Nylon powder falls from a hopper onto a fluted metering roller, 40 mm across, and on each side of the roller one of these pieces strikes the flutes off level, so that every dose is the same. It lies on a flat land that slopes at 55° toward the roller, starting 20 mm beside and 30 mm above the roller's axis and 15.8 mm long down the slope; the end walls stand 340 mm apart. The land ends at the bore of 40.6 mm in which the roller turns, and has three M3 threads 8 mm down the slope, one midway between the end walls and one 130 mm to each side. The gap to the roller has to be set at assembly, from nothing to at least 1 mm. There are two in a printer, so 600 a year.

What matters is a straight edge that can be moved and then stays put. Stainless 304 sheet, 1.5 mm thick, resists the powder and doesn't rust into it. Laser cutting gives the edge and the slots in one operation, and the plate is then passivated.

The plate is 14 mm wide. With its screws in mid-slot it starts 1.5 mm below the land's top edge and ends 15.5 mm down the slope, which puts its lower edge 20.56 mm from the roller's axis. That is a gap of 0.56 mm. Three slots, 5.4 × 3.4 mm for M3 screws, let it shift 1 mm either way. The gap can thus be set from touching to about 1.5 mm with a feeler gauge. The slots are 130 mm apart, so the middle can be set as well as the ends.

That gap counts only while the bore below the land lies further from the roller than the plate does. A bore of 40.6 mm lies 0.3 mm from it, and at any wider setting, mid-slot included, the bore's edge strikes the powder instead of the plate. As drawn, the need for 1 mm is missed by 0.7 mm. The designer of the two pieces that carry the lands is therefore asked to open the bore from 40.6 to 42.4 mm. That leaves (42.4 − 40) / 2 = 1.2 mm round the roller, so the plate does the striking at every gap up to 1.2 mm. The need is met once the bore is opened, and not before. The land is then 14.9 mm long, and in mid-slot the plate stands 0.6 mm past its end.

At 339.4 mm long it has 0.3 mm free at each end wall.

CAD program (FreeCAD, mm):

```python
"""Gap plate. Strikes the flutes off level; it is set in its slots to a feeler gauge.

Drawn flat, with its screws in mid-slot: x runs down the slope from the land's top edge,
y = 0 is midway between the end walls, and z = 0 is the face that lies on the land.
"""

import FreeCAD as App
import Part
from FreeCAD import Vector

SKIN = 1.5
DOSER_Y = (160, 500)
UP = Vector(0, 0, 1)


def slots(start, end, length, width, spots):
    """Round-ended slots that lie along x."""
    solids = []
    r = width / 2
    half = length / 2 - r
    for x, y in spots:
        a = Vector(x - half, y - r, start)
        b = Vector(x + half, y - r, start)
        c = Vector(x + half, y + r, start)
        d = Vector(x - half, y + r, start)
        wire = Part.Wire([
            Part.LineSegment(a, b).toShape(),
            Part.Arc(b, Vector(x + length / 2, y, start), c).toShape(),
            Part.LineSegment(c, d).toShape(),
            Part.Arc(d, Vector(x - length / 2, y, start), a).toShape(),
        ])
        solids.append(Part.Face(wire).extrude(UP * (end - start)))
    return solids


CLEARANCE = {2.9: 3.2, 3: 3.4, 4: 4.5, 5: 5.5, 6: 6.6, 8: 9}
DOSER_LENGTH = DOSER_Y[1] - DOSER_Y[0]
GAP_PLATE, GAP_SEATS = (1.5, 15.5), [(8, y) for y in (-130, 0, 130)]  # down the slope from the land's top edge

plate = Part.makeBox(GAP_PLATE[1] - GAP_PLATE[0], DOSER_LENGTH - 0.6, SKIN,
                     Vector(GAP_PLATE[0], 0.3 - DOSER_LENGTH / 2, 0))
corners = [e for e in plate.Edges if e.BoundBox.ZLength > SKIN / 2]
plate = plate.makeFillet(0.5, corners)

result = plate.cut(slots(0, SKIN, CLEARANCE[3] + 2, CLEARANCE[3], GAP_SEATS))
Part.show(result)
```
